This is the lower part of a water-bath rack for 128 microcentrifuge tubes. It carries the tube tips and holds up a separate top grid. Datum: rack centre at bench level, x lengthwise, mm.

- Tips: radius 1.8 to 2.6, 16 x 8 places, pitch 15.8 x 14.6. A thumb presses 40 N on any one.
- Grid: 3 thick, underside at z 32. Twelve split tabs point outward, at x ±46.5 and ±107 on the long sides and y ±37.5 on the ends. Barbs are 4.1 across, with backs at y ±61.95 or x ±131.45. The grid's edge is cut back there to y ±59.55 and x ±129.05.
- Pockets 1.65 deep under the grid's end edges, at y ±32.5, can key it.
- It posts flat, within 340 x 240 x 15, and is set up once by hand.
- Racks stack. Water passes through, and the part sinks.
- -20 to 121 °C, ethanol, bleach.
- 50,000 a year.

Posting flat and standing up by hand point to walls on film hinges, so the base is injection moulded in polypropylene. Barium sulphate brings it to 1.2 g/cm³, and it sinks.

Six panels lie flat in the mould, so their latch windows need no slides. The hinges are 0.35 mm thick and bend to a 1.5 mm outer radius: 0.175 / 1.325 = 13% strain, once.

Each post's upper window narrows to 3.5 mm, then widens behind a ledge that catches the 4.1 mm barbs. Shelves carry the grid at z 32. One on each end post stands 1.5 mm higher, in the grid's pocket, and stops a grid that is upside down.

The seats are 6 mm square funnels at 40° a side. Their 2.3 mm drains are small enough for the slimmest tip to rest on the slopes. Under the 2.2 mm floor, 17 ribs end 0.3 or 1 mm above the bench and land when a thumb presses. Angle feet stand beside the outer posts of the rack below.

CAD program (FreeCAD, mm):

```python
"""Base. The base is moulded flat, its sprue is drilled out, and it is folded onto the grid."""

import math

import FreeCAD as App
import Part
from FreeCAD import Vector

LENGTH, WIDTH, HEIGHT = 265, 126, 38
DRAFT = 1
COLUMNS, ROWS = 16, 8
PITCH_X, PITCH_Y = 15.8, 14.6
SEAT_W, SEAT_R = 6, 0.8  # square: the round tip of a tube 1.5 leaves its corners open to air and water
SEAT_ANGLE = 40  # a side, so that even a slim tip that is pressed down doesn't wedge
RAIL_STEP = 0.3  # the panels' rails stand so much proud
DECK_L, DECK_W, CORNER_R = LENGTH - 2 * RAIL_STEP, WIDTH - 2 * RAIL_STEP, 5
NOTCH_GAP = 1.8
DECK_Z = 4
FLOOR_T = 2.2
RIM_W, RIM_H = 1.6, 2.8
FOOT_T, FOOT_X, FOOT_Y = 1.6, 7, 5
RIB_T, RIB_L, ROOT_R = 1.2, 112, 0.5  # across only, so that the room under the deck is open at both sides
RIB_CLEAR, END_RIB_CLEAR = 1, 0.3  # above the bench; they land on it when a cap is pressed shut
SPRUE_HOLE_D = 5.5  # a drain in the middle of the floor, where the sprue is drilled out
GRID_Z, GRID_T = 32, 3
PANEL_H = HEIGHT - DECK_Z
RAIL_T, RAIL_H = 3.3, 6.5
POST_W, POST_R, EDGE_R = 14, 1, 0.4
SIDE_L, SIDE_X = 74.5, 76.75
END_L, END_WINDOW_TOP, END_BAR_TOP = 89, 19.5, 30.5
LATCH_HEIGHTS = (15, GRID_Z + GRID_T / 2 - DECK_Z)
RECESS_W, RECESS_H = 6.6, 4.4
CORING_RIM, CORING_ANGLE = 2, 45  # posts and end bars are dished from inside to the floor's thickness
HINGE_T, HINGE_R, HINGE_ROOT_R, MITRE_GAP = 0.35, 1.5, 0.25, 0.15
HINGE_LAND = math.pi / 2 * (HINGE_R - HINGE_T / 2)
PLAY = 0.15  # a side
TAB_PLAY = 0.3
PRONG_T, SLIT = 0.75, 1.4
RECESS_DEPTH, THROAT_LEAD, THROAT_RAMP = 0.9, 0.4, 12  # the ramp bends the prongs, and clears their lean
THROAT_W, THROAT_H = SLIT + 2 * (PRONG_T + TAB_PLAY), GRID_T + 2 * PLAY
LEDGE = RAIL_STEP + RECESS_DEPTH  # behind the rail's outer face
SHELF_W, SHELF_T, SHELF_OUT, SHELF_PITCH = 3.6, 2, 1.6, 10  # two inside each post, under the grid
KEY_H = 1.5  # one shelf of each end post stands higher, in a pocket: the grid can't be latched upside down
FLOOR_Z = DECK_Z + FLOOR_T
X_AXIS, Y_AXIS, Z_AXIS = Vector(1, 0, 0), Vector(0, 1, 0), Vector(0, 0, 1)


def edge_frame(turn, x, y):
    """A frame on the base's edge, with y outward."""
    return App.Placement(Vector(), App.Rotation(Z_AXIS, turn)) * App.Placement(Vector(x, y, 0), App.Rotation())


SIDE_PANELS = [(edge_frame(turn, x, WIDTH / 2), SIDE_L) for turn in (0, 180) for x in (-SIDE_X, SIDE_X)]
END_PANELS = [(edge_frame(turn, 0, LENGTH / 2), END_L) for turn in (90, 270)]
PANELS = SIDE_PANELS + END_PANELS
KEY_X = (END_L - POST_W - SHELF_PITCH) / 2


def post_centres(length):
    return [side * (length - POST_W) / 2 for side in (-1, 1)]


def rectangle(width, height, radius=0, y=0):
    """Corners (x, y, radius) of a rectangle centred on (0, y)."""
    w, h = width / 2, height / 2
    return [(-w, y - h, radius), (w, y - h, radius), (w, y + h, radius), (-w, y + h, radius)]


def outline(corners, z, inset=0):
    """Edges at level z round right-angled corners (x, y, radius), counter-clockwise, moved in by the inset."""
    points = [Vector(x, y, z) for x, y, radius in corners]
    bends = []
    for i, (x, y, radius) in enumerate(corners):
        back = (points[i - 1] - points[i]).normalize()
        ahead = (points[(i + 1) % len(points)] - points[i]).normalize()
        corner = points[i] + (back + ahead) * (inset * ahead.cross(back).z)
        if radius:
            r = radius - inset
            middle = corner + (back + ahead) * (r * (1 - math.sqrt(0.5)))
            bends.append([corner + back * r, middle, corner + ahead * r])
        else:
            bends.append([corner])
    edges = []
    for i, bend in enumerate(bends):
        edges.append(Part.LineSegment(bends[i - 1][-1], bend[0]).toShape())
        if len(bend) == 3:
            edges.append(Part.Arc(*bend).toShape())
    return edges


def skinned(root, tip):
    """A solid between two level outlines, with a plane or cone from each edge to its partner."""
    faces = [Part.Face(Part.Wire(root)), Part.Face(Part.Wire(tip))]
    for low, high in zip(root, tip):
        a, b = [v.Point for v in low.Vertexes]
        d, c = [v.Point for v in high.Vertexes]
        if isinstance(low.Curve, Part.Circle):
            sweep = math.degrees(low.LastParameter - low.FirstParameter)
            faces.append(Part.makeLine(a, d).revolve(low.Curve.Center, Z_AXIS, sweep))
        else:
            faces.append(Part.Face(Part.makePolygon([a, b, c, d, a])))
    return Part.makeSolid(Part.makeShell(faces))


def drafted(corners, z, height, angle=DRAFT):
    """A prism from level z, up or down, whose sides lean in by the angle."""
    inset = abs(height) * math.tan(math.radians(angle))
    return skinned(outline(corners, z), outline(corners, z + height, inset))


def bar(points, length):
    """A bar along x, centred, with a section through points (y, z)."""
    corners = [Vector(-length / 2, y, z) for y, z in points]
    return Part.Face(Part.makePolygon(corners + corners[:1])).extrude(Vector(length, 0, 0))


def notched_deck(notches, depth, z, angle=DRAFT, inset=0):
    """A deck with notches (frame, width) in its edge."""
    deck = drafted(rectangle(DECK_L - 2 * inset, DECK_W - 2 * inset, CORNER_R - inset), z, RIM_H, angle)
    rooms = []
    for frame, width in notches:
        room = drafted(rectangle(width + 2 * (NOTCH_GAP + inset), 2 * (depth + inset)), z, RIM_H, -angle)
        rooms.append(room.transformed(frame.toMatrix()))
    return deck.cut(Part.makeCompound(rooms))


def latch_window():
    """The room of a window in a post: a lead-in, a throat that narrows, and a recess in which the barbs catch."""
    throat_l = RAIL_T - THROAT_LEAD - LEDGE
    mouth_w = THROAT_W + 2 * throat_l * math.tan(math.radians(THROAT_RAMP))
    mouth_h = THROAT_H + 2 * throat_l * math.tan(math.radians(DRAFT))
    sections = [(LEDGE, THROAT_W, THROAT_H), (LEDGE + throat_l, mouth_w, mouth_h), (RAIL_T, mouth_w + 2 * THROAT_LEAD, mouth_h + 2 * THROAT_LEAD)]
    recess = drafted(rectangle(RECESS_W, RECESS_H), LEDGE, -LEDGE, -DRAFT)
    wires = [Part.Wire(outline(rectangle(width, height), z)) for z, width, height in sections]
    return Part.makeLoft(wires, True, True).fuse(recess)


def dish(x, width, bottom, top):
    """What is cored out of the inner face of a post or bar."""
    corners = rectangle(width - 2 * CORING_RIM, top - bottom - 2 * CORING_RIM, CORING_RIM)
    room = drafted(corners, RAIL_T, RAIL_STEP + FLOOR_T - RAIL_T, CORING_ANGLE)
    return room.translated(Vector(x, (bottom + top) / 2, 0))


def panel(length):
    """A panel lying on its outer face, as it is moulded: y up the posts, z inward."""
    between_posts = length - 2 * POST_W
    outer, inner = length / 2, between_posts / 2
    gap_bottom = END_BAR_TOP if length == END_L else RAIL_H
    frame = [
        (-outer, 0, 0),
        (outer, 0, 0),
        (outer, PANEL_H, POST_R),
        (inner, PANEL_H, POST_R),
        (inner, gap_bottom, 0),
        (-inner, gap_bottom, 0),
        (-inner, PANEL_H, POST_R),
        (-outer, PANEL_H, POST_R),
    ]
    window = latch_window()
    shelf = drafted(rectangle(SHELF_W, SHELF_T, y=-SHELF_T / 2), RAIL_T, SHELF_OUT)
    shelf_edge = max(shelf.Edges, key=lambda e: (round(e.CenterOfMass.z, 6), e.CenterOfMass.y))
    shelf = shelf.makeChamfer(EDGE_R, [shelf_edge])
    shelf_y, shelves = GRID_Z - DECK_Z, [x + side * SHELF_PITCH / 2 for x in post_centres(length) for side in (-1, 1)]
    dishes = [dish(x, POST_W, RAIL_H, shelf_y - SHELF_T) for x in post_centres(length)]
    if length == END_L:
        dishes.append(dish(0, between_posts, END_WINDOW_TOP, END_BAR_TOP))

    part = drafted(frame, 0, RAIL_T)
    if length == END_L:
        opening = rectangle(between_posts, END_WINDOW_TOP - RAIL_H, y=(RAIL_H + END_WINDOW_TOP) / 2)
        part = part.cut(drafted(opening, 0, RAIL_T, -DRAFT))
    # the rail stands a little proud of the posts
    part = part.cut(Part.makeBox(length, PANEL_H, RAIL_STEP, Vector(-length / 2, RAIL_H - RAIL_STEP, 0)))
    post_edges = [e for e in part.Edges if abs(e.CenterOfMass.z - RAIL_STEP) < 1e-6 and e.CenterOfMass.y > RAIL_H + PLAY]
    part = part.makeFillet(EDGE_R, post_edges)
    # mitre
    mitre = [(0, 0), (HINGE_R, 0), (HINGE_R, HINGE_R - MITRE_GAP), (RAIL_T + MITRE_GAP, RAIL_T), (0, RAIL_T)]
    part = part.cut(bar(mitre, length))
    part = part.cut(Part.makeCompound(dishes))
    windows = [window.translated(Vector(x, y, 0)) for x in post_centres(length) for y in LATCH_HEIGHTS]
    part = part.cut(Part.makeCompound(windows))
    placed_shelves = []
    for x in shelves:
        key = KEY_H if length == END_L and math.isclose(abs(x), KEY_X) else 0
        placed_shelves.append(shelf.translated(Vector(x, shelf_y + key, 0)))
    return part.multiFuse(placed_shelves)


def hinge(length, folded):
    """The deck's half of the mitre, the film and its root in the panel, in a panel's frame."""
    root, groove_h = -RAIL_T - MITRE_GAP - RIM_W / 2, HINGE_R - MITRE_GAP
    width = length - 2 * EDGE_R
    deck_half = bar([(root, 0), (-HINGE_R, 0), (-HINGE_R, groove_h), (-RIM_H - MITRE_GAP, RIM_H), (root, RIM_H)], width)
    x, y = width / 2, -HINGE_R
    film_start = Part.Face(Part.makePolygon([Vector(-x, y, 0), Vector(x, y, 0), Vector(x, y, HINGE_T), Vector(-x, y, HINGE_T), Vector(-x, y, 0)]))
    if folded:
        film = film_start.revolve(Vector(0, -HINGE_R, HINGE_R), X_AXIS, 90)
        film_end = App.Placement(Vector(0, 0, HINGE_R), App.Rotation(X_AXIS, 90))
    else:
        film = film_start.extrude(Vector(0, HINGE_LAND, 0))
        film_end = App.Placement(Vector(0, HINGE_LAND - HINGE_R, 0), App.Rotation())
    panel_root = bar([(0, 0), (HINGE_R, 0), (HINGE_R, groove_h), (0, groove_h)], width).transformed(film_end.toMatrix())
    part = deck_half.multiFuse([film, panel_root]).removeSplitter()
    corners = [Vector(0, -HINGE_R, HINGE_T), film_end.multVec(Vector(0, 0, HINGE_T))]
    corner_edges = [e for e in part.Edges if any(e.CenterOfMass.distanceToPoint(corner) < 1e-4 for corner in corners)]
    return part.makeFillet(HINGE_ROOT_R, corner_edges)


def panel_place(frame, folded):
    if folded:
        return frame * App.Placement(Vector(0, 0, DECK_Z), App.Rotation(X_AXIS, 90))
    return frame * App.Placement(Vector(0, HINGE_LAND - 2 * HINGE_R, DECK_Z), App.Rotation())


def slot(length, width, z):
    """Edges of a slot along y at level z."""
    r, y = width / 2, (length - width) / 2
    return [
        Part.Arc(Vector(r, y, z), Vector(0, y + r, z), Vector(-r, y, z)).toShape(),
        Part.LineSegment(Vector(-r, y, z), Vector(-r, -y, z)).toShape(),
        Part.Arc(Vector(-r, -y, z), Vector(0, -y - r, z), Vector(r, -y, z)).toShape(),
        Part.LineSegment(Vector(r, -y, z), Vector(r, y, z)).toShape(),
    ]


def rib(clear):
    """A rib under the floor, with its root."""
    lean = (DECK_Z - clear) * math.tan(math.radians(DRAFT))
    blade = skinned(slot(RIB_L, RIB_T, DECK_Z), slot(RIB_L - 2 * lean, RIB_T - 2 * lean, clear))
    root_w, root_l = RIB_T + 4 * ROOT_R, RIB_L + 4 * ROOT_R
    part = Part.makeBox(root_w, root_l, ROOT_R, Vector(-root_w / 2, -root_l / 2, DECK_Z)).fuse(blade)
    root_edges = []
    for e in part.Edges:
        centre = e.CenterOfMass
        if abs(centre.z - DECK_Z) < 1e-6 and abs(centre.x) < RIB_T and abs(centre.y) < RIB_L / 2:
            root_edges.append(e)
    return part.makeFillet(ROOT_R, root_edges)


def base_moulding(folded):
    """Seat deck with feet, ribs and six panels."""
    notch = RAIL_T + MITRE_GAP
    deck = notched_deck(PANELS, notch, DECK_Z)
    tray = notched_deck(PANELS, notch, FLOOR_Z, -DRAFT, RIM_W)
    tray = tray.makeFillet(ROOT_R, [e for e in tray.Edges if abs(e.CenterOfMass.z - FLOOR_Z) < 1e-6])
    # angle feet; in a stack they stand round the outer posts of the rack below
    x, y = SIDE_X + SIDE_L / 2 + NOTCH_GAP + FOOT_T, DECK_W / 2 - FOOT_Y
    angle = [
        (x - FOOT_X, y, 0),
        (x, y, 0),
        (x, y + FOOT_Y, 0),
        (x - FOOT_T, y + FOOT_Y, 0),
        (x - FOOT_T, y + FOOT_T, 0),
        (x - FOOT_X, y + FOOT_T, 0),
    ]
    leaves = [panel(length).transformed(panel_place(frame, folded).toMatrix()) for frame, length in PANELS]
    deck_level = App.Placement(Vector(0, 0, DECK_Z), App.Rotation())
    hinges = [hinge(length, folded).transformed((frame * deck_level).toMatrix()) for frame, length in PANELS]
    foot, inner_rib, end_rib = drafted(angle, DECK_Z, -DECK_Z), rib(RIB_CLEAR), rib(END_RIB_CLEAR)
    seat = drafted(rectangle(SEAT_W, SEAT_W), FLOOR_Z, -FLOOR_T, SEAT_ANGLE)
    seat = seat.makeFillet(SEAT_R, [e for e in seat.Edges if e.BoundBox.ZLength > FLOOR_T / 2])

    feet = [foot, foot.mirror(Vector(), X_AXIS)]
    feet += [f.mirror(Vector(), Y_AXIS) for f in feet]
    ribs = [inner_rib.translated(Vector((i - (COLUMNS - 2) / 2) * PITCH_X, 0, 0)) for i in range(COLUMNS - 1)]
    ribs += [end_rib.translated(Vector(side * COLUMNS * PITCH_X / 2, 0, 0)) for side in (-1, 1)]
    seats = [
        seat.translated(Vector((i - (COLUMNS - 1) / 2) * PITCH_X, (j - (ROWS - 1) / 2) * PITCH_Y, 0))
        for i in range(COLUMNS)
        for j in range(ROWS)
    ]
    base = deck.cut(tray)
    base = base.multiFuse(feet + ribs + hinges + leaves).removeSplitter()
    return base.cut(Part.makeCompound(seats))


folded = True

moulding = base_moulding(folded)
result = moulding.cut(Part.makeCylinder(SPRUE_HOLE_D / 2, 2 * HEIGHT, Vector(0, 0, -HEIGHT)))
Part.show(result)
```
